An operator console stands on a hollow sheet pedestal made of two folded halves, one left and one right. Their front flanges leave a gap that needs closing for good.

From the pedestal's middle, the gap runs to x = ±138.5. The flanges are flat out to x = ±164, where they bend back, and are 2 mm thick. The floor of the pedestal has its top at z = 74 above the ground and the lid's underside is at z = 1018. The halves and the floor are already welded together when this part goes in, and the lid follows.

It carries no load of its own, but should tie the two halves together. The front is in full view. One per console, 30 a year.

I put the plate behind the flanges, so that their straight edges frame it and its own cut edges are hidden.

It is a plain rectangle of 2 mm DC01, laser-cut, 313 mm wide and 944 high. The width gives an 18 mm lap behind each flange for the welds that tie the halves together, and ends about 8 mm before the bends, so the plate lies flat. The height fills the space between floor and lid, which closes the pedestal at both ends.

With the lid still off, the plate slides down from above behind both flanges. There are no holes and no folds.

CAD program (CadQuery, mm):

```python
"""Pedestal front."""

import cadquery as cq

SHEET = 2
FLOOR_T = 4
PEDESTAL_Z = (70, 1020)
PEDESTAL_GAP = 277

front = cq.Workplane("XY", origin=(0, 0, PEDESTAL_Z[0] + FLOOR_T)).box(
    PEDESTAL_GAP + 36,
    SHEET,
    PEDESTAL_Z[1] - SHEET - (PEDESTAL_Z[0] + FLOOR_T),
    centered=(True, False, False),
)

result = front
```
